The throat ring of a thruster's duct. The rest of the duct, in PA6-GF30, is injection moulded round it and wants a wall of 2 to 3 mm. Stations run downstream from the duct's inlet.
- Propeller: 120 across, tips between stations 32 and 51, 2,400 rpm. Tip gap about 1 mm.
- Duct outside: a cone, 145 at the inlet and 135.4 at station 75.
- Duct inside: the bell mouth is 123 at station 18 and meets the ring at station 26; the exit is 132 at station 75, reached by a cone from station 57.
- The mould's core draws out of the ring downstream.
- The ring must not come loose in sea water at -2 to 30 °C.
- 400 wanted each year.

The foil is 8 to 10 mm thick at the throat. Moulded solid it would sink and go out of round just where the blades run 1 mm away. This ring takes up the thickness, so the shot round it is only 2 to 3 mm, and about 4 past its ends. It is turned from tube in the same PA6-GF30, so both swell and shrink alike.

The throat is 122 at station 41 and opens by 1° a side, which lets the core draw. After station 57 it follows the exit cone to station 66, with a 25 mm radius between the two.

The back is 138.6 across as far as station 17 and then tapers to 130.6, following the duct's outside. Ahead of station 26 a thinner nose runs forward to station 5 under the bell mouth. The shot therefore closes over both ends and the whole back, and the ring is held without glue.

The part in build123d (millimetres):

```python
"""Nozzle liner."""

from math import radians, tan
from build123d import *

NOZZLE_L = 75
DRAFT = 1
EXIT_BORE = 132
THROAT_D, THROAT_AT, THROAT_TO, THROAT_R = 122, 41, 57, 25
LINER_AT, LINER_END = 26, 66  # the throat is a turned ring, round which the nozzle is moulded in one piece
LINER_NOSE = [(127.6, LINER_AT), (129.4, 18), (132.6, 10), (136.6, 5)]  # it lies buried under the bell mouth
LINER_BACK = [(138.6, 5), (138.6, 17), (130.6, LINER_END)]


def half_section(*corners):
    """Sketch for a revolve about z. A corner is (diameter, z), (diameter, z, "chamfer", size) or (diameter, z, "round", radius); a number between two corners is the radius of an arc."""
    with BuildSketch(Plane.XZ) as sketch:
        with BuildLine():
            last, radius = corners[0], None
            for corner in (*corners[1:], corners[0]):
                if not isinstance(corner, tuple):
                    radius = corner
                    continue
                ends = (last[0] / 2, last[1]), (corner[0] / 2, corner[1])
                RadiusArc(*ends, radius) if radius else Line(*ends)
                last, radius = corner, None
        make_face()
        for d, z, kind, size in (c for c in corners if isinstance(c, tuple) and len(c) == 4):
            vertex = sketch.vertices().sort_by_distance((d / 2, z, 0))[0]
            chamfer(vertex, size) if kind == "chamfer" else fillet(vertex, size)
    return sketch.sketch


def throat(z):
    """Diameter and station on the throat, which opens downstream by the draft."""
    return THROAT_D + 2 * (z - THROAT_AT) * tan(radians(DRAFT)), z


def diffuser(z):
    """Diameter and station on the cone that opens from the throat to the exit."""
    start = throat(THROAT_TO)[0]
    return start + (EXIT_BORE - start) * (z - THROAT_TO) / (NOZZLE_L - THROAT_TO), z


with BuildPart() as liner:
    revolve(half_section(throat(LINER_AT), *LINER_NOSE, *LINER_BACK, diffuser(LINER_END), (*throat(THROAT_TO), "round", THROAT_R)), Axis.Z)

result = liner.part
```
